- A lid inside the open top of a column that keeps weld spatter off a reducer and its motor. It comes off for service.
- Datum: the front wall's inner face and the top of two cleats, which run along the side walls. The walls are 676 apart and each cleat is 25 wide.
- M6 threads in the middle of each cleat, 35 and 255 mm behind the front wall.
- A fixed bar crosses the column 295 mm behind the front wall.
- The column's rim is 12 mm above the cleats. The reducer's flange comes to 15.5 mm below their top, just behind the front wall.
- No load but spatter and a tool laid on it.
- 30 a year.

A flat sheet across a gap of more than 600 mm would sag and rattle, and there is little height to stiffen it. So the two free edges, front and rear, are folded down as lips.

The lid is 2 mm DC01, 674 x 289, with 1 mm to each side wall, 4 to the front wall and 2 to the bar. The lips reach 13 mm below the cleats' top. That is as deep as the reducer allows, with 2.5 mm left over its flange. They are 620 long, so they drop between the cleats with 3 mm at each end.

Beyond the lips the sheet is cut back 7 mm at front and rear, which leaves the bends free to form. Four 6.6 holes take screws into the cleats, and their low heads stay under the column's rim. One laser-cut blank and two bends need no tooling.

CAD program (CadQuery, mm):

```python
"""Gear guard. A lid that keeps spatter off the reducer; lips folded down between the cleats stiffen both free edges.

The origin is the middle of the lid's rear edge, on the cleats' top; the front wall's inner face is at y = 293.
"""

import cadquery as cq

CLEAR = {4: 4.5, 5: 5.5, 6: 6.6, 8: 9, 10: 11, 12: 13.5, 16: 17.5, 24: 25}
COLUMN_W = 700
COLUMN_REAR = -260
COLUMN_FRONT = 160
COLUMN_BEVEL = 60
WALL_T = 12
FRONT_T = 25
INSIDE_W, FRONT_INSIDE = COLUMN_W - 2 * WALL_T, COLUMN_FRONT - FRONT_T
TOP_BAR_W, CLEAT_W = 40, 25
CLEAT_Y = COLUMN_REAR + COLUMN_BEVEL
CLEAT_X = (INSIDE_W - CLEAT_W) / 2
CLEAT_HOLES = (TOP_BAR_W / 2, 80, 300)
GUARD_T, GUARD_LIP, GUARD_NECK, GUARD_Y = 2, 15, 7, (CLEAT_Y + TOP_BAR_W + 2, FRONT_INSIDE - 4)


def block(width, length, height, top, radius):
    """A block centred on the lid, its top edges along x rounded."""
    return (
        cq.Workplane("XY", origin=(0, GUARD_L / 2, top - height))
        .box(width, length, height, centered=(True, True, False))
        .edges("|X and >Z")
        .fillet(radius)
    )


GUARD_W, GUARD_L, GUARD_LIP_W = INSIDE_W - 2, GUARD_Y[1] - GUARD_Y[0], INSIDE_W - 2 * CLEAT_W - 6
GUARD_HOLES = [(side * CLEAT_X, CLEAT_Y + y - GUARD_Y[0]) for side in (-1, 1) for y in CLEAT_HOLES[1:]]

# The folded sheet, bent to an inner radius of one thickness
folded = block(GUARD_LIP_W, GUARD_L, GUARD_LIP, GUARD_T, 2 * GUARD_T).cut(
    block(GUARD_LIP_W, GUARD_L - 2 * GUARD_T, GUARD_LIP - GUARD_T, 0, GUARD_T)
)

result = (
    cq.Workplane("XY", origin=(0, GUARD_L / 2, 0))
    .box(GUARD_W, GUARD_L - 2 * GUARD_NECK, GUARD_T, centered=(True, True, False))
    .union(folded)
    .faces(">Z")
    .workplane(origin=(0, 0, 0))
    .pushPoints(GUARD_HOLES)
    .hole(CLEAR[6])
)
```
